This piece carries a steering servo on top of a planetary reducer, on one vertical axis. Zero is the reducer's top face.

Reducer: spigot 69.96 mm, 6 mm high; four M8 threads, 16 mm deep, at radius 42.5 on the diagonals; top 114 mm square. Its clamp hub is 54 mm across and rises to 56 mm. The hub's bore for the servo shaft starts at 16 mm. The clamp screw lies at x = 18, height 46, with its head toward -y, and must be reached with a hex key after assembly.

Servo: flange 130 mm square, pilot 109.9 x 5 mm, four 9 mm holes on a 145 mm circle on the diagonals. Its shaft reaches 50 mm below the flange and needs at least 30 mm of grip.

The servo weighs 7 kg and peaks at 10 N m. Vehicle shocks, dry hall. We make 200 a year.

The shaft sets the height. At 70 mm, its end stands at 20 mm: 36 mm of grip, and 4 mm clear of the hub's bottom.

I mill it from 6061-T6. The loads are small, aluminium keeps the weight on top of the reducer down, and a casting pattern would save little on so simple a block.

The upper part is 130 mm square to match the servo. Below 22 mm it narrows to 112 mm, inside the reducer's top, with scalloped corners. A 100 mm bore gives the clamp hub room and leaves 15 mm of wall at the flats. The floor is 26 mm thick, so M8 x 40 screws reach 14 mm into the reducer.

A 70 mm bore at the bottom and a 110 mm recess, 6 mm deep, at the top centre the two units on each other. M8 threads 18 mm deep hold the servo. A 16 mm side hole in line with the clamp screw admits the key and can be plugged.

The model, in build123d:

```python
"""Motor adapter."""

import math
from build123d import *

EDGE_BREAK = 0.5  # the chamfer on cut edges that a hand meets
PITCH = {4: 0.7, 5: 0.8, 6: 1, 8: 1.25, 10: 1.5, 12: 1.75, 16: 2}
CLEAR = {4: 4.5, 6: 6.6, 8: 9, 10: 11, 12: 13.5, 16: 17.5}
ADAPTER_H, ADAPTER_STEP, ADAPTER_LOW_W, ADAPTER_ROOM, ADAPTER_FLOOR, ADAPTER_SPIGOT = 70, 22, 112, 100, 26, 70
ADAPTER_SCREW_R, ACCESS_X, ACCESS_Z, ACCESS_D = 42.5, 18, 46, 16
SERVO_W = 130
SERVO_PILOT = 110
SERVO_CIRCLE = 145


def polar(r, degrees):
    return r * math.cos(math.radians(degrees)), r * math.sin(math.radians(degrees))


def circle_of(r, count, start=0):
    return [polar(r, start + 360 * k / count) for k in range(count)]


def broken(points):
    """The corners of an outline; one given as (r, z, c) is chamfered by c."""
    out = []
    for k, p in enumerate(points):
        for q in (points[k - 1], points[(k + 1) % len(points)]) if len(p) > 2 else (None,):
            f = p[2] / math.dist(p[:2], q[:2]) if q else 0
            out.append((p[0] + f * (q[0] - p[0]), p[1] + f * (q[1] - p[1])) if q else p)
    return out


def outline(points, plane=Plane.XY, radius=0):
    """A polygon on a plane, with its corners rounded."""
    with BuildSketch(plane) as sketch:
        with BuildLine():
            Polyline(*broken(points), close=True)
        make_face()
        if radius:
            fillet(sketch.vertices(), radius)
    return Sketch([f if f.normal_at().dot(plane.z_dir) > 0 else -f for f in sketch.sketch.faces()])


def section(points, radius=0):
    """Half the section of a round piece, as (r, z)."""
    return outline(points, Plane.XZ, radius)


def turned(points):
    with BuildPart() as part:
        revolve(section(points), Axis.Z)
    return part.part


def clipped_square(width, clip):
    h = width / 2
    return [(h, -h, clip), (h, h, clip), (-h, h, clip), (-h, -h, clip)]


def tap_drill(d, pitch=None):
    return round(d - (pitch or PITCH[d]), 2)


def drill_depth(d, depth):
    """Full-diameter depth of the hole under a blind thread."""
    return depth + 3 * PITCH[d]


def drill_point(d):
    return d / 2 * math.tan(math.radians(20))


def tapped(d, depth):
    """A blind tapped hole, down from z = 0."""
    core, bottom = tap_drill(d), drill_depth(d, depth)
    return turned([(0, 0), (d / 2, 0), (d / 2, -depth), (core / 2, -depth), (core / 2, -bottom), (0, -bottom - drill_point(core))])


def bored(d, depth, lead=0):
    """A plain hole, down from z = 0, with a lead-in."""
    mouth = [(d / 2 + lead, 0), (d / 2, -lead)] if lead else [(d / 2, 0)]
    return turned([(0, 0), *mouth, (d / 2, -depth), (0, -depth)])


ADAPTER_HOLES, SERVO_HOLES = circle_of(ADAPTER_SCREW_R, 4, 45), circle_of(SERVO_CIRCLE / 2, 4, 45)
ADAPTER_CLIP, ADAPTER_SCALLOP, SERVO_PILOT_H, SERVO_TAP = 4, 18, 6, 18

with BuildPart() as part:
    with BuildSketch():
        Rectangle(ADAPTER_LOW_W, ADAPTER_LOW_W)
        with GridLocations(ADAPTER_LOW_W, ADAPTER_LOW_W, 2, 2):
            Circle(ADAPTER_SCALLOP, mode=Mode.SUBTRACT)
    extrude(amount=ADAPTER_STEP)
    extrude(outline(clipped_square(SERVO_W, ADAPTER_CLIP), Plane.XY.offset(ADAPTER_STEP)), ADAPTER_H - ADAPTER_STEP)
    chamfer([e for face in part.faces().filter_by(Plane.XY) for e in face.outer_wire().edges()], EDGE_BREAK)
    with Locations((0, 0, ADAPTER_H)):  # inside
        add(bored(SERVO_PILOT, SERVO_PILOT_H, 0.5), mode=Mode.SUBTRACT)
        add(bored(ADAPTER_ROOM, ADAPTER_H - ADAPTER_FLOOR), mode=Mode.SUBTRACT)
        with Locations(*SERVO_HOLES):
            add(tapped(8, SERVO_TAP), mode=Mode.SUBTRACT)
    with Locations(Rot(180, 0, 0)):
        add(bored(ADAPTER_SPIGOT, ADAPTER_FLOOR, 0.5), mode=Mode.SUBTRACT)
    with Locations(*[(x, y, ADAPTER_FLOOR) for x, y in ADAPTER_HOLES]):
        add(bored(CLEAR[8], ADAPTER_FLOOR), mode=Mode.SUBTRACT)
    with Locations(Pos(ACCESS_X, -SERVO_W / 2, ACCESS_Z) * Rot(90, 0, 0)):  # way to the clamp screw
        add(bored(ACCESS_D, 30), mode=Mode.SUBTRACT)

result = part.part
```
